The front wall of a hydraulic oil tank is steel only 4.8 mm thick, yet a valve block and a return filter have to be bolted to it without piercing it. One pad design is to serve both. From the centre of the unit's back face, its two M12 bolts lie 30 mm to either side and 42 mm up. The valve block is 200 wide, 120 high and 110 deep, weighs about 23 kg with its valves, and uses bolts 130 mm long. The filter weighs 4 kg and has a foot 120 mm square and 18 mm thick, with bolts 30 mm long. Hoses tug at both, and oil stands behind the wall. Each tank has one of each unit, which makes 48 pads a year.

What the tank's wall lacks is depth for a thread. The valve block's bolts stick out 20 mm behind it, so the pad is 25.4 mm thick: they get 20 mm of thread and stop 5 mm short of the wall. The filter's bolts enter by 12 mm. The tank stays closed, with nothing to seal.

The pad is cut from S235 plate, which welds readily to the tank. At 200 mm it is as wide as the valve block. It runs from 60 mm below the block's centre to 90 mm above, which leaves 42 mm of plate over the bolt holes. The weld around this outline spreads the block's weight and the hoses' pull over the thin wall.

Two 12 mm holes for M12 threads are the only features, and both units share them. Paint after welding leaves the threads masked.

The model, in FreeCAD:

```python
"""Manifold pad."""

import FreeCAD as App
import Part
from FreeCAD import Vector

T25 = 25.4
MANIFOLD = (200, 120, 110)
MANIFOLD_BOLTS = [(-30, 42), (30, 42)]


def plate(w, y0, y1, t, *holes):
    """A cut plate on z = 0; each group of holes is (diameter, places)."""
    p = Part.makeBox(w, y1 - y0, t, Vector(-w / 2, y0, 0))
    for d, places in holes:
        for x, y in places:
            p = p.cut(Part.makeCylinder(d / 2, t + 2, Vector(x, y, -1)))
    return p


result = plate(MANIFOLD[0], -MANIFOLD[1] / 2, MANIFOLD[1] / 2 + 30, T25, (12, MANIFOLD_BOLTS))
Part.show(result)
```
